A tool tube hangs from this spindle and turns by hand under a swing arm. Heights are from the face where the tube's flange bolts on. That flange is 175 mm across, with a 50 mm pilot hole and six M12 × 30 screws from below on a 140 mm circle; it is 16 mm thick. A brake disc, 120.4 mm bore and 9.5 thick, sits 16 mm up and is held by six M8 screws on a 148 mm circle. Above it come a seal for a 70 mm shaft, at 39.5 to 49.5 mm, and two 30210 taper bearings (50 mm bore). The cones' outer faces are at 54.25 and 159.75 mm, and an 18 mm wide M50 × 1.5 lock nut goes on top. A cap closes the housing at 181 mm. The load is 4.3 kN down with 1.3 kNm of bending, and 270 Nm from the brake. 100 a year.

Bending is worst at the foot of the lower bearing, so that is where I spend care. The ground journal ends in a round undercut of 1.5 mm radius, which lets the wheel run out without a sharp corner. At its 49 mm root the nominal stress is 1.3 kNm over 11,550 mm³, or 113 MPa. The notch raises that about 2.2 times, to 250 MPa, which is half the 500 MPa yield of 42CrMo4 heat-treated in bar this thick.

Spindle and flange are one piece, turned from bar. That wastes steel, but a welded flange would put its seam in the bending. The 175 mm flange is 16 mm thick, so the M12 screws get 14 mm of thread. A 120 mm step centres the brake disc, a 49.85 mm spigot centres the tube, and a 70 mm collar runs in the seal. The top ends at 179 mm, 2 mm under the cap. It is blackened where it isn't ground.

The model, in CadQuery:

```python
"""Swivel spindle."""

import math
import cadquery as cq

T10 = 9.53
B30210 = (50, 90, 21.75, 20, 17, 9.4, 20, 16, 14.12, -127.99, 143.47)
JOURNAL_FIT = 0.02
THREAD_SPARE, THREAD_RELIEF = 4, 4  # beyond a lock nut's width
RELIEF_DEPTH, SWIVEL_RELIEF_R = 0.5, 1.5  # the round undercut at a ground shoulder, where the spindles bend most
PILOT_PLAY = 0.15  # off a spigot that enters a hole drilled after welding
ELBOW_SEAL = (100, 125, 12)
SWIVEL_SEAL = (70, 90, 10)
SWIVEL_NUT = (50, 1.5, 70, 18)
DISC_T = T10
FLANGE_FILLET = 10  # this and ELBOW_SEAL belong to another joint's spindle, which takes the same brake disc; here they only set the disc's bore
DISC_BORE = ELBOW_SEAL[0] + 2 * FLANGE_FILLET
DISC_PCD = 148
SWIVEL_LOWER_SEAT = 3123
SWIVEL_SPINDLE_TOP = 3226
SWIVEL_DISC_Z = 3063
SWIVEL_FLANGE_Z = 3047
DROP_FLANGE_D = 175
DROP_PCD = 140
DROP_PILOT = 50

disc, cone, top = SWIVEL_DISC_Z - SWIVEL_FLANGE_Z, SWIVEL_LOWER_SEAT - B30210[2] - SWIVEL_FLANGE_Z, SWIVEL_SPINDLE_TOP - SWIVEL_FLANGE_Z

# the lock nut's end: chamfer, thread and relief
d, pitch, _, width = SWIVEL_NUT
thread_r, thread_root = d / 2, d / 2 - pitch
run = top - width - THREAD_SPARE
journal = run - THREAD_RELIEF

# the journal's end: a round undercut, tangent to the shoulder, lets the wheel run out
journal_r = (B30210[0] + JOURNAL_FIT) / 2
root = B30210[0] / 2 - RELIEF_DEPTH
middle = cone + SWIVEL_RELIEF_R
runout = math.sqrt(SWIVEL_RELIEF_R ** 2 - (SWIVEL_RELIEF_R - RELIEF_DEPTH - JOURNAL_FIT / 2) ** 2)

shoulder_r = B30210[0] / 2 + 5
seal_r = SWIVEL_SEAL[0] / 2
bore_r = DISC_BORE / 2
flange_r = DROP_FLANGE_D / 2
pilot_r = (DROP_PILOT - PILOT_PLAY) / 2

spindle = (
    cq.Workplane("XZ")
    .moveTo(0, top)
    .lineTo(thread_r - pitch, top)
    .lineTo(thread_r, top - pitch)
    .lineTo(thread_r, run)
    .lineTo(thread_root, run)
    .lineTo(thread_root, journal)
    .lineTo(journal_r, journal)
    .lineTo(journal_r, middle + runout)
    .threePointArc((root, middle), (root + SWIVEL_RELIEF_R, cone))
    .lineTo(shoulder_r, cone)
    .lineTo(shoulder_r, cone - 3)
    .lineTo(seal_r - 1.5, cone - 3)
    .lineTo(seal_r, cone - 4.5)
    .lineTo(seal_r, disc + DISC_T)
    .lineTo(bore_r - 1, disc + DISC_T)
    .lineTo(bore_r, disc + DISC_T - 1)
    .lineTo(bore_r, disc)
    .lineTo(flange_r - 0.5, disc)
    .lineTo(flange_r, disc - 0.5)
    .lineTo(flange_r, 0.5)
    .lineTo(flange_r - 0.5, 0)
    .lineTo(pilot_r, 0)
    .lineTo(pilot_r, -5)
    .lineTo(pilot_r - 1, -6)
    .lineTo(0, -6)
    .close()
    .revolve(360, (0, 0, 0), (0, 1, 0))
)

drop_screws = cq.Workplane("XY").polarArray(DROP_PCD / 2, 30, 360, 6).circle(6).extrude(disc)
disc_screws = cq.Workplane("XY").polarArray(DISC_PCD / 2, 0, 360, 6).circle(4).extrude(disc)

result = spindle.cut(drop_screws).cut(disc_screws)
```
